Overspray must be kept off a guide rail that carries a moving table, by fixed covers in lengths that meet every 1,200 mm. Measured from the rail's axis and the track's datum height, supports at each joint have their top at 261.1 mm and M5 threads 2 mm inboard and 22 mm outboard, 22 mm from the joint; their outer face is 40 mm outboard, with screw heads up to 170 mm. The table's top passes at 235 mm and its edge 31 mm outboard. Stop plates that travel with it rise to 246 mm and reach 32 mm to either side of the rail's axis. A bracket riding on the table passes 34 mm inboard, and the unit that it holds overhangs the rail at 278 mm. The yearly need is 720.

The table has to enter from the inboard side, so the cover can be closed only above and outside. I fold a lopsided channel from 1.9 mm DC01: a roof 69 mm wide, an outer wall 90 mm deep and an inner lip of 13 mm.

The wall ends at 173 mm, above the supports' screw heads. The lip stiffens the free edge over the 1.2 m between supports. It ends 15 mm above the table but only 4 mm above the stop plates, and the roof's edge stays 7 mm from the passing bracket. The roof, at 263 mm, is 15 mm below the overhanging unit.

Each cover is 1,199.5 mm long, which leaves half a millimetre at a joint for coating and error. Two 5.5 mm holes at each end take the screws. The lip is folded before the wall, and powder coating follows.

The part in FreeCAD (millimetres):

```python
"""Rail cover. x runs outboard from the rail's axis, y along the rail from the cover's middle; z = 0 is the roof's top, 263 mm above the track's datum."""

import FreeCAD as App
import Part
from FreeCAD import Vector

MODULE_L = 1200
RAIL_X = 364
CLEAR = {4: 4.5, 5: 5.5, 6: 6.6, 8: 9, 10: 11, 12: 14, 16: 17.5}  # clearance holes
THIN = 1.9
COVER_IN = 337
COVER_OUT = 406
COVER_LIP = 13
COVER_WALL = 90
COVER_GAP = 0.5
COVER_SCREW_X = (362, 386)
COVER_SCREW_Y = 22


def fillet_bends(shape, corners, radius):
    """Round the edges along y that pass through the given (x, z) corners."""
    middles = [Vector(x, 0, z) for x, z in corners]
    edges = [e for e in shape.Edges if any(e.CenterOfMass.distanceToPoint(m) < 0.001 for m in middles)]
    return shape.makeFillet(radius, edges)


COVER_HOLES = [(x - RAIL_X, end * (MODULE_L / 2 - COVER_SCREW_Y)) for x in COVER_SCREW_X for end in (-1, 1)]

inner, outer = COVER_IN - RAIL_X, COVER_OUT - RAIL_X
length = MODULE_L - COVER_GAP
section = [
    (outer, -COVER_WALL),
    (outer, 0),
    (inner, 0),
    (inner, -COVER_LIP),
    (inner + THIN, -COVER_LIP),
    (inner + THIN, -THIN),
    (outer - THIN, -THIN),
    (outer - THIN, -COVER_WALL),
]
outline = Part.makePolygon([Vector(x, -length / 2, z) for x, z in section + section[:1]])
cover = Part.Face(outline).extrude(Vector(0, length, 0))
cover = fillet_bends(cover, [(inner + THIN, -THIN), (outer - THIN, -THIN)], THIN)
cover = fillet_bends(cover, [(inner, 0), (outer, 0)], 2 * THIN)

for x, y in COVER_HOLES:
    cover = cover.cut(Part.makeCylinder(CLEAR[5] / 2, 3 * THIN, Vector(x, y, -2 * THIN)))

result = cover
Part.show(result)
```
